- Carrier for the larger mirror of a two-door bathroom cabinet; it swings on its left edge, seen from the front, through 105 degrees.
- Datum: the hinge edge, flush with the cabinet's outer side, and a level 411 mm above the cabinet's foot.
- Room: the other door starts 388 from the hinge edge. The cabinet's sides end 269 above the datum level. The floor panel to be covered has its underside 266 below it.
- Mirror: 3 mm glass, at least 330 x 480, bonded to the front.
- Two concealed hinges, 188 above and below the datum level: 35 mm cups 11.5 deep, centred 20.5 from the hinge edge, each with two 3.5 mm screws 48 apart and 6 further in.
- A finger pin with a 4.3 mm knurled shank, 14 long, is pressed up into the lower edge near the free end.
- Steam, wet hands; no edge bander.
- 10,000 a year.

The hinge cup sets the thickness. Its bore is 12.5 deep, so 16 mm board leaves 3.5 behind the mirror. MDF is sawn, bored and then lacquered on every face, which seals the edges without banding. All edges of the front and back faces are rounded to R1 so that the coat holds there.

The carrier is 383 x 536. That leaves 5 mm to the other door and covers the floor panel with 2 mm to spare below. It takes a pane of 380 x 533 set in 1.5 all round. At 750 kg/m³ the board weighs 2.5 kg, and with the glass about 4 kg.

The cup screws have pilots 2.5 across and 13 deep, which stop 3 mm short of the front. The pin's hole is 4 across and 15 deep, 29 from the free edge, where a finger has a long lever. It lies at mid-thickness with 6 mm of board on either side.

The part in CadQuery (millimetres):

```python
"""Wide door. Its hinge edge lies on x = 0, the datum level on y = 0 and its back on z = 0; y points down."""

import cadquery as cq

HANDS = (-1, 1)  # above and below a cup's centre
BOARD = 16
EDGE_R = 1
PILOT, PILOT_DEPTH = 2.5, 13  # for 3.5 mm screws
DOOR_H = 536
WIDE_DOOR = 383
PULL_IN = 29
PULL_HOLE = 4
PULL_BORE = 15
HINGE_YS = (-188, 188)  # from the door's middle
CUP_D = 35
CUP_BORE = 12.5
CUP_RIM = 3
CUP_SCREWS = 48
CUP_SCREWS_IN = 6
CUP_AT = CUP_RIM + CUP_D / 2
CUP_BORES = [(CUP_AT, y) for y in HINGE_YS]
CUP_PILOTS = [(CUP_AT + CUP_SCREWS_IN, y + s * CUP_SCREWS / 2) for y in HINGE_YS for s in HANDS]

width = WIDE_DOOR
lower = 1

carrier = (
    cq.Workplane("XY", origin=(0, 0, -BOARD))
    .box(width, DOOR_H, BOARD, centered=(False, True, False))
    .edges("#Z")
    .fillet(EDGE_R)
    .faces(">Z")
    .workplane(origin=(0, 0, 0))
    .pushPoints(CUP_BORES)
    .hole(CUP_D, CUP_BORE)
    .pushPoints(CUP_PILOTS)
    .hole(PILOT, PILOT_DEPTH)
)

pull_plane = cq.Plane(
    origin=(width - PULL_IN, lower * DOOR_H / 2, -BOARD / 2),
    xDir=(1, 0, 0),
    normal=(0, lower, 0),
)
pull_hole = cq.Workplane(pull_plane).circle(PULL_HOLE / 2).extrude(-PULL_BORE)

result = carrier.cut(pull_hole)
```
